Two cast aluminium plates of a sandwich toaster are hinged at two places, and each needs a pin. Distances run inward along the axis from the outer face of the outer knuckle.

- Outer knuckle, on the fixed plate: 0 to 6.8 mm.
- Inner knuckle, on the moving plate: 7.3 to 14.3 mm.
- Both are reamed 4.0 mm in line and are 10 mm across.
- The pin goes in from outside only, must stay put for life, and must let the moving plate swing through 101° by hand.
- An overfilled sandwich loads each hinge with 87 N across the axis.
- Surroundings: steam, and plates at about 200 °C.
- Quantity: 400,000 a year.

At 400,000 a year a small headed pin is a cold-heading job: C10C steel, headed, knurled, and zinc plated against the steam.

One pin has to be tight in one knuckle and free in the other, though both are reamed alike. The first 6.5 mm under the head therefore measure 4.08 mm and press into the outer knuckle. The rest is 3.9 mm and runs with 0.1 mm of play. The thin end goes in first and passes the outer bore freely.

The shank is 14 mm long, so its tip ends just inside the inner knuckle's far face. The head, 7.5 mm across and 2.5 mm high, fits within the knuckle's 10 mm and stops the pin at its depth.

The 87 N acts about 4.2 mm beyond the tight part: 365 N·mm / 5.8 mm³ = 63 MPa, which is low for this steel. A bevelled tip finds the second bore.

CAD program (CadQuery, mm):

```python
"""Hinge pin. Knurled under its head, where it is tight in the fixed plate. The knurl is drawn plain, at its size over the
crests. The moving plate turns on the thin end.
The head's underside, which seats on the outer knuckle's outer face, is at z = 0. Inward is -z."""

import cadquery as cq

PIN_D, PIN_L, PIN_HEAD_D, PIN_HEAD_H, PIN_TIGHT, PIN_PLAY, KNURL_L = 4, 14, 7.5, 2.5, 0.08, 0.1, 6.5

tight, running = (PIN_D + PIN_TIGHT) / 2, (PIN_D - PIN_PLAY) / 2
pin = (
    cq.Workplane("XZ")
    .polyline([
        (0, -PIN_L), (running - 0.4, -PIN_L), (running, 0.6 - PIN_L), (running, -KNURL_L - 0.3), (tight, -KNURL_L), (tight, 0),
        (PIN_HEAD_D / 2, 0), (PIN_HEAD_D / 2, PIN_HEAD_H), (0, PIN_HEAD_H),
    ])
    .close()
    .revolve(360, (0, 0, 0), (0, 1, 0))
    .faces(">Z")
    .edges("%CIRCLE")
    .fillet(0.8)
)

result = pin
```
